Each mounting eye of a scooter's shock absorber swings on a steel sleeve that is bolted tight in a fork. Two of these bushes, one from each side, line the eye. With two eyes per shock, that makes 80,000 a year.
- Eye: 14 mm bore, 14 mm long between flat faces, with a 0.5 mm × 45° chamfer at each mouth. Take the nearer face as the datum.
- Sleeve: 11 mm outside, 24 mm long, zinc plated.
- Fork: its inner face stands 5 mm outside the datum. The eye must stay centred but swing freely.
- Load: 10,000 N for each eye, shared by two bushes, at the end of a hard stroke; a few degrees of swing.
- Before the shock is bolted in, the sleeve must not fall out.
- No greasing; rain, grit and salt.

Running dry on steel in the wet suits acetal, and 80,000 a year suits a mould.

The shank is 14.1 mm across, a press fit in the eye, and 6.8 mm long, so two of them leave 0.4 mm between their ends. The flange is 17.5 mm across and 4.8 mm thick, which centres the eye with 0.2 mm free at each side of the fork.

Pressing in closes the bore by about 0.1 mm, so it is moulded at 11.25 mm and still turns on the sleeve. Three small ribs inside the flange stand 0.04 mm into the sleeve's surface and keep it in until it is bolted.

Shank and bore are straight where they lie in the eye, for even support; only the flange has draft.

At 5,000 N the pressure is 5,000 / (11 × 6.8) = 67 MPa. That is close to acetal's limit, and acceptable only because such blows are short. It needs a test.

CAD program (FreeCAD, mm):

```python
"""Eye bush. Shank and bore are straight over the whole length that lies in the eye; the flange has draft."""

from math import radians, tan

import FreeCAD as App
import Part
from FreeCAD import Vector

EDGE = 0.3  # broken edges
DRAFT = 2 * tan(radians(0.55))  # of mouldings, on the diameter
EYE_BORE = 14
SLEEVE_D = 11
FLANGE_D, FLANGE_T, FLANGE_R = 17.5, 4.8, 0.8
BUSH_L, BUSH_GRIP = 6.8, 0.1
BUSH_BORE = SLEEVE_D + 0.25  # closes by the grip when pressed in, and still turns on the sleeve
RIBS, RIB_R, RIB_L, RIB_GRIP = 3, 0.5, 2, 0.04  # crush ribs that keep the unbolted sleeve in


def circles(shape, d, z):
    return [
        e
        for e in shape.Edges
        if isinstance(e.Curve, Part.Circle)
        and abs(e.Curve.Radius - d / 2) < 1e-4
        and abs(e.Curve.Center.z - z) < 1e-4
    ]


shank = [(EYE_BORE + BUSH_GRIP, -BUSH_L), (EYE_BORE + BUSH_GRIP, 0)]
flange = [(FLANGE_D, 0), (FLANGE_D - DRAFT * FLANGE_T, FLANGE_T)]
bore = [
    (BUSH_BORE + DRAFT * (FLANGE_T - RIB_L), FLANGE_T),
    (BUSH_BORE, RIB_L),
    (BUSH_BORE, -BUSH_L),
]

points = [Vector(d / 2, 0, z) for d, z in shank + flange + bore]
profile = Part.Face(Part.makePolygon(points + points[:1]))
bush = profile.revolve(Vector(0, 0, 0), Vector(0, 0, 1), 360)
bush = bush.makeFillet(FLANGE_R, circles(bush, *flange[1]))
bush = bush.makeChamfer(EDGE, circles(bush, *shank[0]))
bush = bush.makeFillet(0.5, circles(bush, *shank[1]))

rib = Part.makeCylinder(RIB_R, RIB_L, Vector(SLEEVE_D / 2 - RIB_GRIP + RIB_R, 0, 0))
ribs = [rib.rotated(Vector(0, 0, 0), Vector(0, 0, 1), i * 360 / RIBS) for i in range(RIBS)]

result = bush.multiFuse(ribs)
Part.show(result)
```
